On top of a drone's camera pod we want a housing for the satellite receiver, a module of 22 × 16 × 5.4 mm with a lead underneath. It needs a view of the sky, and pilots should be able to push it in and take it out without tools for the housing itself.

The pod's walls are 20 mm apart inside. Two round 4 mm spacers cross between them at (y −22, z 79) and (y 22, z 69), with y rearward and z up; the housing can use them. Underneath sits a hot transmitter whose top edge runs from (−16.2, 79.5) to (16.3, 71.4). Stay below z 95. The only loads are vibration and crashes, and the rear is open. 300 a year.

It slides over both spacers in 4.3 mm holes, so it can't turn and needs no screws. At 19.8 mm wide it fits between the walls. The underside follows the transmitter's slope just above it, and ASA bears the warmth. The pocket is 16.4 mm wide and open to the rear; windows in the roof bare the receiver to the sky.

A sprung catch, 7 mm wide and 1.4 mm thick, is part of the floor. It presses the receiver to the roof, and its barb springs up behind it. Going in, the barb gives way by 1.1 mm over about 18 mm: 3 × 1.4 × 1.1 / (2 × 18²) = 0.7 % strain, which ASA takes. It is let go through the rear window.

The block is printed on its side. The layers then run along the catch and round the spacers, so neither load pulls them apart. The lead leaves through the floor.

The model, in FreeCAD:

```python
"""Top block. x runs rearward and y up (the brief's y and z); z runs across the pod, from its middle."""

import math

import FreeCAD as App
import Part
from FreeCAD import Vector

SPACER_D = 4
PRINT_PLAY = 0.3
CHEEK_X = 10
POD_SCREWS = [(-22, 79), (22, 69)]
BLOCK_AT, BLOCK_SLOPE = (-16.8, 89.8), 14
BLOCK_SIDE = [(-24.5, 82.3), (-25.5, 79.5, 2), (-24.5, 75.6, 2), (-19, 75.6, 2), (-17, 79.9), (17.3, 71.4), (19.3, 65.6, 2), (25.4, 65.6, 2.5),
              (25.4, 71, 2), (17.3, 79), (17.3, 81.3, 0.8), (*BLOCK_AT, 1.5)]  # its underside clears a 33.5 mm transmitter
BLOCK_EYE = 6.6  # round the rear spacer
BLOCK_ROOM = (0.5, 50, 16.4, 1.6, 8.2)  # from, to, width, roof, floor
BLOCK_WINDOWS = [(6.3, 10.5, 15.6), (22.6, 14, 14.6)]  # middle, length, width
BLOCK_SLIT = (23.2, 16.5, 4.6, 1.2)  # middle, length, depth, height
BLOCK_BEVEL, BLOCK_SEAM = 0.4, (14.7, 0.5, 0.3)  # the windows' edges; place, width and depth of the seam down each side
FLOOR_WINDOW = (16.5, 23, 10)  # middle, length, width: for the catch and the receiver's lead
CATCH_W, CATCH = 7, [(3, 8.2), (5, 8.2), (22.7, 6.7), (22.7, 5.9), (23.7, 5.9), (27, 7.5), (27, 8.1), (22.7, 8.1), (5, 9.6), (3, 9.6)]


def outline(corners, radius=0):
    """A closed outline through the corners, each rounded by its own radius or by the common one."""
    points = [Vector(c[0], c[1], 0) for c in corners]
    bends = []
    for i, c in enumerate(corners):
        p = points[i]
        r = c[2] if len(c) > 2 else radius
        if r:
            back = (points[i - 1] - p).normalize()
            ahead = (points[(i + 1) % len(points)] - p).normalize()
            half = back.getAngle(ahead) / 2
            reach = r / math.tan(half)
            middle = p + (back + ahead).normalize() * (r / math.sin(half) - r)
            bends.append((p + back * reach, middle, p + ahead * reach))
        else:
            bends.append((p,))
    edges = []
    for i, bend in enumerate(bends):
        if len(bend) == 3:
            edges.append(Part.Arc(*bend).toShape())
        edges.append(Part.LineSegment(bend[-1], bends[(i + 1) % len(bends)][0]).toShape())
    return Part.Wire(edges)


def rounded(middle, length, across, radius, depth):
    """A rounded rectangle along the roof, at a depth below it."""
    x, y = length / 2, across / 2
    wire = outline([(middle - x, -y), (middle + x, -y), (middle + x, y), (middle - x, y)], radius)
    wire.translate(Vector(0, 0, depth))
    return wire


slope = App.Placement(Vector(*BLOCK_AT, 0), App.Rotation(Vector(0, 0, 1), -BLOCK_SLOPE))
tilt = App.Placement(Vector(0, 0, 0), App.Rotation(Vector(1, 0, 0), 90))
roof = (slope * tilt).toMatrix()  # x along the roof, z down into the block
start, end, width, below, floor = BLOCK_ROOM

side = outline(BLOCK_SIDE)
side.translate(Vector(0, 0, -(CHEEK_X - 0.1)))
block = Part.Face(side).extrude(Vector(0, 0, 2 * (CHEEK_X - 0.1)))

room = Part.makeBox(end - start, width, floor - below, Vector(start, -width / 2, below))
block = block.cut(room.transformed(roof))
eye = Part.makeCylinder(BLOCK_EYE / 2, width, Vector(*POD_SCREWS[1], -width / 2))
block = block.fuse(eye).removeSplitter()

for middle, length, across in BLOCK_WINDOWS:
    window = Part.Face(rounded(middle, length, across, 1.5, below)).extrude(Vector(0, 0, -2 * below))
    block = block.cut(window.transformed(roof))
for middle, length, across in BLOCK_WINDOWS:
    outer = rounded(middle, length + 2 * BLOCK_BEVEL, across + 2 * BLOCK_BEVEL, 1.5 + BLOCK_BEVEL, 0)
    inner = rounded(middle, length, across, 1.5, BLOCK_BEVEL)
    bevel = Part.makeLoft([outer, inner], True, True)
    block = block.cut(bevel.transformed(roof))

window = Part.Face(rounded(*FLOOR_WINDOW, 0.7, floor)).extrude(Vector(0, 0, floor))
block = block.cut(window.transformed(roof))

profile = [Vector(x, -CATCH_W / 2, depth) for x, depth in CATCH]
catch = Part.Face(Part.makePolygon(profile + profile[:1])).extrude(Vector(0, CATCH_W, 0))
block = block.fuse(catch.transformed(roof)).removeSplitter()

for s in (-1, 1):
    corner = Vector(BLOCK_SEAM[0] - BLOCK_SEAM[1] / 2, s * (CHEEK_X - 0.1) - BLOCK_SEAM[2], -1.5 * floor)
    seam = Part.makeBox(BLOCK_SEAM[1], 2 * BLOCK_SEAM[2], 3 * floor, corner)
    block = block.cut(seam.transformed(roof))

corner = Vector(BLOCK_SLIT[0] - BLOCK_SLIT[1] / 2, -CHEEK_X, BLOCK_SLIT[2] - BLOCK_SLIT[3] / 2)
slit = Part.makeBox(BLOCK_SLIT[1], 2 * CHEEK_X, BLOCK_SLIT[3], corner)
block = block.cut(slit.transformed(roof))

for x, y in POD_SCREWS:
    block = block.cut(Part.makeCylinder((SPACER_D + PRINT_PLAY) / 2, 2 * CHEEK_X, Vector(x, y, -CHEEK_X)))

result = block
Part.show(result)
```
